Where two sideboard doors meet, something must halt them both flush with the case. Case and doors are covered in grasscloth 0.5 thick. The datum is the point on the wood of the case's front edge, under the cloth, at the underside of the top board, midway between the doors. The doors are 2.6 apart. Their upper edges lie 3 below the board, and their backs must come to rest 18.5 behind the datum, which is 19 behind the covered edge. The top is 25 thick MDF, bare from 15 back. Hinge springs close the doors many times a day, and now and then a child slams one. The stop is seen whenever the doors are open, beside brass pulls. Two go into each cabinet, 400 a year, and no special tooling can be paid for.

Flat brass bar matches the pulls and needs only sawing, drilling, countersinking and a file. The piece is 50 long, so each door gets nearly 24 of it. It hangs 8 below the top board and so overlaps the doors' backs by 5.

The 20 width runs front to back, with the front face set 18.5 behind the wood of the case's edge, or 19 behind its cloth. Two 3 × 25 screws, 28 apart, go up into the board. They leave 17 of thread in the MDF and stop short of its upper face. Two screws also keep the bar from turning when only one door strikes it. The heads are countersunk flush, so they catch neither a hand nor a plate. All the bar's outer edges are filed round to 0.5. Left sharp, as sawn, they can cut a hand that reaches in, and they strike the cloth on the doors' backs at each closing. The rounding takes 0.5 of the 5 overlap and leaves 4.5 on the flat front face.

The part in OpenSCAD (millimetres):

```openscad
/*
Door stop, drawn upside down: +z points down in the cabinet and +y to its back.

The origin is the middle of the face against the top board, 28.5 behind the brief's datum.
*/

$fn = 96;

STOP_L = 50;
STOP_T = 8;
STOP_W = 20;
BACK_SCREW = [3, 25];
STOP_SCREWS = [-14, 14];
EDGE_R = 0.5;  // filed, to spare hands and the doors' cloth

eps = 0.01;

// Ball with vertices on all three axes, so that the hull reaches its full size
module ball(r) {
    rotate_extrude()
        intersection() {
            circle(r);
            translate([0, -r]) square([r, 2 * r]);
        }
}

// Box centred in x and y, standing on z = 0, with all its edges rounded
module rounded_box(size, r) {
    hull()
        for (x = [-1, 1], y = [-1, 1], z = [r, size.z - r])
            translate([x * (size.x / 2 - r), y * (size.y / 2 - r), z])
                ball(r);
}

// Screw hole down from z = 0, with a 90 degree countersink 2 * d wide
module countersunk(screw) {
    d = screw[0];
    length = screw[1];
    hole_r = (d + 0.5) / 2;
    rotate_extrude()
        polygon([
            [0, -length],
            [hole_r, -length],
            [hole_r, hole_r - d],
            [d + eps, eps],
            [0, eps]
        ]);
}

module stop() {
    difference() {
        rounded_box([STOP_L, STOP_W, STOP_T], EDGE_R);
        for (x = STOP_SCREWS)
            translate([x, 0, STOP_T]) countersunk(BACK_SCREW);
    }
}

stop();
```
